- Job: one of four spacers that hold the deck of an indoor delivery robot above its base plate.
- Datum: top face of the base plate. The deck's underside lies 124 mm above it.
- Both plates are 4 mm steel, with a 9.2 mm hole on the post's axis. Their outer faces are free for a tool. An M6 x 16 flange bolt holds each plate to the post, and its 14.2 mm flange spans the hole.
- The posts stand 250 mm apart along the robot and 270 mm across.
- Load: 350 N of weight on all four, three times that at door sills. A push of 55 N, 700 mm above the deck, comes on top.
- The post must fix the deck's position as well as its height.
- Dry indoor air, some cleaning damp.
- 8,000 a year.

The load is small. A sill gives 3 × 350 / 4 = 263 N a post, and the push adds 55 × 700 / 250 / 2 = 77 N. On about 286 mm² beside the thread that is 1 MPa. Clamping decides the size instead. An M6 bolt pulls with some 9 kN, and the 20 mm shoulder round a 9.2 mm hole offers 248 mm², so the aluminium sees 36 MPa.

The post is turned from bar, which makes shoulder and spigot concentric. A 9 mm spigot at each end locates the plate. It is 2.5 mm long, less than the plate's 4 mm, so the bolt clamps the plate on the shoulder and not on the spigot. Each end is tapped M6 to 17.5 mm from the spigot's tip. Both ends are alike, so the post cannot be fitted wrongly. Bare 6061 stands the cleaning damp.

The part in FreeCAD (millimetres):

```python
"""Post."""

import FreeCAD as App
import Part
from FreeCAD import Vector

PITCH = {3: 0.5, 4: 0.7, 5: 0.8, 6: 1, 10: 1.5}
UP, DOWN = Vector(0, 0, 1), Vector(0, 0, -1)
BASE_PLATE_Z = 116
BASE_PLATE_T = 4
DECK_Z = 244
BASE_TOP = BASE_PLATE_Z + BASE_PLATE_T
POST_D = 20
SPIGOT_D, SPIGOT_L, POST_THREAD = 9, 2.5, 15


def turned(*profile):
    """A solid of revolution about z, from the corners (r, z) of its section."""
    points = [Vector(x, 0, z) for x, z in profile]
    section = Part.Face(Part.makePolygon(points + points[:1]))
    return section.revolve(Vector(0, 0, 0), Vector(0, 0, 1), 360)


def tapped(at, way, d, depth):
    """A blind thread, and the drilled hole that runs three pitches further."""
    core, floor = (d - PITCH[d]) / 2, depth + 3 * PITCH[d]
    hole = turned((0, 0), (d / 2, 0), (d / 2, depth), (core, depth), (core, floor), (0, floor + 0.6 * core))
    hole.Placement = App.Placement(at, App.Rotation(Vector(0, 0, 1), way))
    return hole


POST_L = DECK_Z - BASE_TOP
length = POST_L

r, spigot = POST_D / 2, SPIGOT_D / 2
end = [(0, -SPIGOT_L), (spigot - 0.4, -SPIGOT_L), (spigot, 0.4 - SPIGOT_L), (spigot, 0), (r, 0)]
post = turned(*end, *[(x, length - z) for x, z in reversed(end)])
post = post.cut(tapped(Vector(0, 0, -SPIGOT_L), UP, 6, POST_THREAD + SPIGOT_L))
post = post.cut(tapped(Vector(0, 0, length + SPIGOT_L), DOWN, 6, POST_THREAD + SPIGOT_L))

result = post
Part.show(result)
```
